Twelve identical plates a year each carry instruments on the roof of a well inside a dry 300 mm hull bore, two to a vehicle. The roof is 150 mm across, with a central spigot 99.94 mm in diameter and 10 mm high, a 6 mm dowel 62 mm ahead of its centre, and four M6 threads spaced 62 mm along and 108 mm across. One plate carries a navigation unit on M4 at 118 × 118 mm, centred 108 ahead, which must stay aligned with a sensor in the well; the other takes 10 kg on M6 at 210 × 100 mm, centred 54 ahead, and 10 kg hung below on M6 at 60 × 60 mm, centred 129 ahead, all doubled when the vehicle is lifted.

Both duties fit on one plate if it carries all three hole patterns, so there is one part to make. It is milled from 6061, 240 × 146 × 16 mm.

The bore fits round the spigot, and the dowel fixes the direction, so a navigation unit comes back to nearly the same heading after service. Four M6 pull the plate flat on the roof. Their heads are sunk 6.5 mm, because the payload lies over them; 9.5 mm of metal stays underneath.

The thickness is there for stiffness and thread length. The hung 10 kg, doubled, acts 54 mm beyond the roof's edge, and half of the upper 10 kg 84 mm beyond it. Together that gives about 3 MPa and a hundredth of a millimetre of sag. The plate reaches 174 mm ahead of the well's centre but only 66 mm behind it, since its loads are centred to the front.

The part in CadQuery (millimetres):

```python
"""Instrument plate."""

from math import radians, tan
import cadquery as cq

WELL_SPIGOT_D = 100
WELL_DOWEL = 62
SHELF_ENDS, SHELF_W, SHELF_T, SHELF_UNIT_X = (-66, 174), 146, 16, 108  # instrument plate on a well
SHELF_BOLTS, SHELF_HEAD_D, SHELF_HEAD = (62, 108), 11, 6.5  # four sunk M6 draw it down on the roof
PAYLOAD_X, PAYLOAD_SCREWS = sum(SHELF_ENDS) / 2, (210, 100)  # the payload's four M6 holes in it
SLUNG_X = 129
SLUNG_SCREWS = (60, 60)
UNIT_EAR = 12
INERTIAL = (106, 130)  # length, width
COARSE = {3: 0.5, 4: 0.7, 5: 0.8, 6: 1.0, 8: 1.25}
CLEARANCE = {3: 3.4, 4: 4.5, 5: 5.5, 6: 6.6, 8: 9}


def tapped(m, length):
    """Cutter for a blind tapped hole, its mouth at the origin: thread, tapping drill and the drill's point."""
    pitch = COARSE[m]
    r = round(m - pitch, 1) / 2
    depth = round(length + 1.5 * pitch + 0.1, 1)
    side = [(0, 0.5), (m / 2, 0.5), (m / 2, -length), (r, -length), (r, -depth), (0, -depth - r / tan(radians(59)))]
    return cq.Workplane("XZ").polyline(side).close().revolve(360, (0, 0), (0, 1)).val()


def make_instrument_plate():
    """Bolted to a well's roof round its spigot, so that the navigation unit and the sensor in the well are one stiff body; the vehicle's other plate carries the payload."""
    plate = (
        cq.Workplane("XY", origin=(sum(SHELF_ENDS) / 2, 0, 0))
        .box(SHELF_ENDS[1] - SHELF_ENDS[0], SHELF_W, SHELF_T, centered=(True, True, False))
        .edges("|Z").fillet(8)
        .faces(">Z").workplane(origin=(0, 0, SHELF_T)).hole(WELL_SPIGOT_D)
        .faces("<Z").edges(cq.selectors.RadiusNthSelector(-1)).chamfer(1)
    )

    ear_thread = tapped(4, 10)
    return (
        plate
        .faces(">Z").workplane(origin=(SHELF_UNIT_X, 0, SHELF_T))
        .rarray(INERTIAL[0] + UNIT_EAR, INERTIAL[1] - UNIT_EAR, 2, 2)
        .cutEach(lambda loc: ear_thread.moved(loc), True)
        .faces(">Z").workplane(origin=(PAYLOAD_X, 0, SHELF_T)).rarray(*PAYLOAD_SCREWS, 2, 2).hole(6)
        .faces(">Z").workplane(origin=(SLUNG_X, 0, SHELF_T)).rarray(*SLUNG_SCREWS, 2, 2).hole(6)
        .faces(">Z").workplane(origin=(WELL_DOWEL, 0, SHELF_T)).hole(6.1)
        .faces(">Z").workplane(origin=(0, 0, SHELF_T)).rarray(*SHELF_BOLTS, 2, 2)
        .cboreHole(CLEARANCE[6], SHELF_HEAD_D, SHELF_HEAD)
    )


result = make_instrument_plate()
```
